In a clean-room linear module, a servo motor is clamped by four M6 screws to the rear face of a belt plate, and this part fills the gap between them so that the motor sits square and can slide 7 mm sideways to tension its belt. The motor has an 80 mm square flange with a pilot 70 mm in diameter and 3 mm high, four 6.6 mm holes on a 90 mm circle and a 40 mm shaft, while the belt plate has slots for the screws, a pilot relief only 1 mm deep, and a belt whose outer edge runs 35.5 mm in front of the rear face and must still lie over the shaft. The clamped joint holds a belt pull of 350 N and a peak torque of 7.2 N·m, the module's body comes within 42.5 mm of the motor's axis, and 600 pieces are needed a year.

Thickness is the main choice. The relief takes 1 mm of the 3 mm pilot, so the plate needs at least 2 mm. The belt allows at most 40 − 35.5 = 4.5 mm. I take 3 mm: the pilot then ends level with the plate's front face, the full 1 mm of relief stays free, and the shaft reaches 1.5 mm past the belt.

The plate is laser-cut from mild steel S235, since a flat outline at 600 a year needs no tooling. It is 80 mm square like the flange, so it supports the corners where the screws clamp, and it clears the body by 2.5 mm.

The centre hole is cut undersize and bored to 70 H7. The pilot then centres the plate, and its four 6.6 mm holes match the flange's. Nickel plating, 10 µm thick, keeps rust away. The bore is masked, because plating would take 0.02 mm off its diameter.

The part in OpenSCAD (millimetres):

```openscad
// Motor plate.

$fn = 192;

CLEAR = 6.6;  // M6
MOTOR_SQ = 80;
MOTOR_CIRCLE = 90;
PILOT_D = 70;
MOTOR_PLATE_T = 3;
MOTOR_PLATE_R = 3;

module on_circle(d, angles = [45, 135, 225, 315]) {
    for (a = angles)
        translate([d / 2 * cos(a), d / 2 * sin(a)])
            children();
}

module plate() {
    linear_extrude(MOTOR_PLATE_T)
        difference() {
            offset(r = MOTOR_PLATE_R)
                square(MOTOR_SQ - 2 * MOTOR_PLATE_R, center = true);
            circle(d = PILOT_D);  // servo 80 input, H7
            on_circle(MOTOR_CIRCLE)
                circle(d = CLEAR);
        }
}

plate();
```
